We need 120 a year of the small gear that turns a camera head. Positions are measured from the motor's mounting face, along its shaft.

The shaft is 3 mm, with a flat that leaves 2.5, and ends at 15. The small gear is fixed on it with retaining compound, as nothing else keeps it from sliding back toward the motor. The mating gear is of brass C360 and has 38 teeth of module 1, pressure angle 20 degrees, and is 6 wide, from 8.5 to 14.5. Its axis is 27.5 mm away. A ball bearing of 6 × 10 × 3 mm lies between 15 and 18 and must carry the gear's free end, since the motor's own bearings are weak.

A clutch on the large gear slips at 1.25 N m, so the load never gets higher than that. The motor turns at 11 rpm, in both directions, with starts and stops all day. The space is filled with dry gas, and the teeth are greased once, at assembly.

The centre distance and the other gear leave 55 − 38 = 17 teeth. When the clutch slips, the teeth carry 1.25 / 0.019 = 66 N. On a 6 mm face that is about 37 MPa at the root, which brass bears easily. C360 also turns and hobs quickly, but the large gear is C360 too. At 11 rpm the teeth slide too slowly for grease to keep them apart, and brass wears fast on brass. So the pinion is of a free-cutting steel, 11SMn30; at 37 MPa I see no need to harden it. In the dry gas it needs no plating, only oil until assembly, and its bore is then degreased for the retaining compound.

Teeth, journal and bore are one piece. The journal is 5.98 across and 3 long, above a 7.2 mm shoulder at 15 that meets only the bearing's inner ring. The teeth push the gear aside with 66 / cos 20° = 70 N, at 11.5 from the motor's face, and the bearing's middle is at 16.5. So the bearing takes about 70 × 11.5 / 16.5 = 49 N. The motor's shaft still bears some 21 N besides the torque when the clutch slips, and the motor's data sheet must allow that.

The bore is 3.04 with a flat, and runs right through so that a broach can pass. The shaft fills 6.5 mm of it. The teeth are thinned by 0.07 mm for backlash, so that small errors in the centre distance don't jam the pair.

The model, in CadQuery:

```python
"""Head pinion, of steel 11SMn30, since its mating gear is of brass. z = 0 is the teeth's end toward the motor, 8.5 from the motor's mounting face, and z runs away from the motor."""

import math
import cadquery as cq

BACKLASH = 0.07  # of the module, on each spur gear
PLATE_T = 11
PLATE_BACK_BOSS = 3
HEAD_MODULE = 1
PINION_TEETH = 17
HEAD_GEAR_W = 6
PINION_BORE, PINION_FLAT = 3.04, 1.02  # on a 3 mm shaft with a flat at 2.5
SUPPORT_BEARING = (6, 10, 3)  # MR106, at the pinion's free end
ROLL_GEAR_Z = -20.5


def polar(radius, degrees):
    return radius * math.cos(math.radians(degrees)), radius * math.sin(math.radians(degrees))


def tooth_half_angle(module, teeth, radius, backlash):
    """Half the angle that a 20 degree involute tooth spans at a radius."""
    base = module * teeth / 2 * math.cos(math.radians(20))
    involute = lambda angle: math.tan(angle) - angle
    pressure = math.acos(base / max(radius, base))
    return math.degrees((math.pi * module / 2 - backlash) / (module * teeth) + involute(math.radians(20)) - involute(pressure))


def gear_outline(module, teeth):
    """An involute spur gear with a tooth on +x."""
    pitch, step = module * teeth / 2, 360 / teeth
    root, tip = pitch - 1.25 * module, pitch + module
    start = max(pitch * math.cos(math.radians(20)), root + 0.3 * module)
    radii = (start, (start + tip) / 2, tip)
    half = [tooth_half_angle(module, teeth, r, BACKLASH * module) for r in radii]
    foot = half[0] + math.degrees(0.15 * module / root)
    outline = cq.Workplane("XY").moveTo(*polar(root, -foot))
    for middle in (k * step for k in range(teeth)):
        rising, falling = ([polar(r, middle + way * a) for r, a in zip(radii, half)] for way in (-1, 1))
        outline = (
            outline.lineTo(*rising[0])
            .threePointArc(rising[1], rising[2])
            .threePointArc(polar(tip, middle), falling[2])
            .threePointArc(falling[1], falling[0])
            .lineTo(*polar(root, middle + foot))
            .threePointArc(polar(root, middle + step / 2), polar(root, middle + step - foot))
        )
    return outline.close()


def journal_and_bore(body, shoulder):
    """The support bearing's journal above a shoulder, and the bore for the shaft with its flat."""
    r, top = SUPPORT_BEARING[0] / 2 - 0.01, shoulder + SUPPORT_BEARING[2]
    journal = (
        cq.Workplane("XZ")
        .polyline([(0, 0), (3.6, 0), (3.6, shoulder), (r, shoulder), (r, top - 0.3), (r - 0.3, top), (0, top)])
        .close()
        .revolve(360, (0, 0), (0, 1))
    )
    bore = cq.Workplane("XY").circle(PINION_BORE / 2).extrude(top)
    flat = (
        cq.Workplane("XY")
        .box(2 - PINION_FLAT, 3.2, top, centered=(False, True, False))
        .translate((PINION_FLAT, 0, 0))
    )
    return body.union(journal).cut(bore).union(flat)


pinion = gear_outline(HEAD_MODULE, PINION_TEETH).extrude(HEAD_GEAR_W)
pinion = journal_and_bore(pinion, -PLATE_T - PLATE_BACK_BOSS - ROLL_GEAR_Z)

result = pinion
```
